We need the guide for a pull-and-turn lock on the rail of a drone's water sampler. Distances run outward from the rail's side face.

The rail wall is 3.8 mm thick, with an M6 × 0.5 thread through it. A sprung pin slides inside: 3.9 mm collar, then a 2.6 mm stem that steps down to 2 mm at 13.5. It must stop after a pull of 3.5 mm. Its spring, 3.7 mm outside, works between 4 and 17. The knob's 3.9 mm shank starts at 19, and its cross tongue, 4 mm thick and 7 mm long, at 26. The knob's grip starts at 29.2.

Pulled and turned a quarter, the knob must rest with the pin at least 2.8 mm out. People will knock it: take 100 N sideways at 36 mm. Wet, outdoors, 500 a year.

The knock decides the material. At the thread's relief the barrel is a tube of 5.3 over 4.0 mm. If the shoulder helped nothing, 100 N at 37 mm would give 3,700 / 9.9, about 375 MPa. Soft free-cutting stainless would bend, so this is 420, turned, slotted and then hardened.

The body is 7.5 mm across and seats on the rail with a shoulder. A 4 mm bore from each end guides the pin's collar and the knob's shank. Between the bores stands a web from 17 to 18.5 mm with a 2.2 mm hole. It backs the spring, and the pin's step lands on it after 3.5 mm.

The outer end, at 29 mm, has a slot 4.2 mm wide and 3 mm deep for the tongue. A full pull lifts the tongue 0.5 mm clear of the end. Turned, it rests there with the pin 3 mm out.

The part in FreeCAD (millimetres):

```python
"""Lock barrel."""

import FreeCAD as App
import Part
from FreeCAD import Vector

LOCK_SLOT, LOCK_SLOT_Z = 4.2, 26
LOCK_WEB = (17, 18.5)  # in the barrel, between the spring and the knob's shank
LOCK_BARREL = [(2, -3.7), (2.6, -3.7), (3, -3.3), (3, -1.1), (2.65, -1.1), (2.65, 0), (3.75, 0), (3.75, 28.7), (3.45, 29), (2, 29), (2, LOCK_WEB[1]), (1.1, LOCK_WEB[1]), (1.1, LOCK_WEB[0]), (2, LOCK_WEB[0])]


def half_section(points):
    corners = [Vector(x, 0, z) for x, z in points]
    return Part.Face(Part.makePolygon(corners + corners[:1]))


barrel = half_section(LOCK_BARREL).revolve(Vector(0, 0, 0), Vector(0, 0, 1), 360)
slot = Part.makeBox(10, LOCK_SLOT, 5, Vector(-5, -LOCK_SLOT / 2, LOCK_SLOT_Z))
barrel = barrel.cut(slot)

result = barrel
Part.show(result)
```
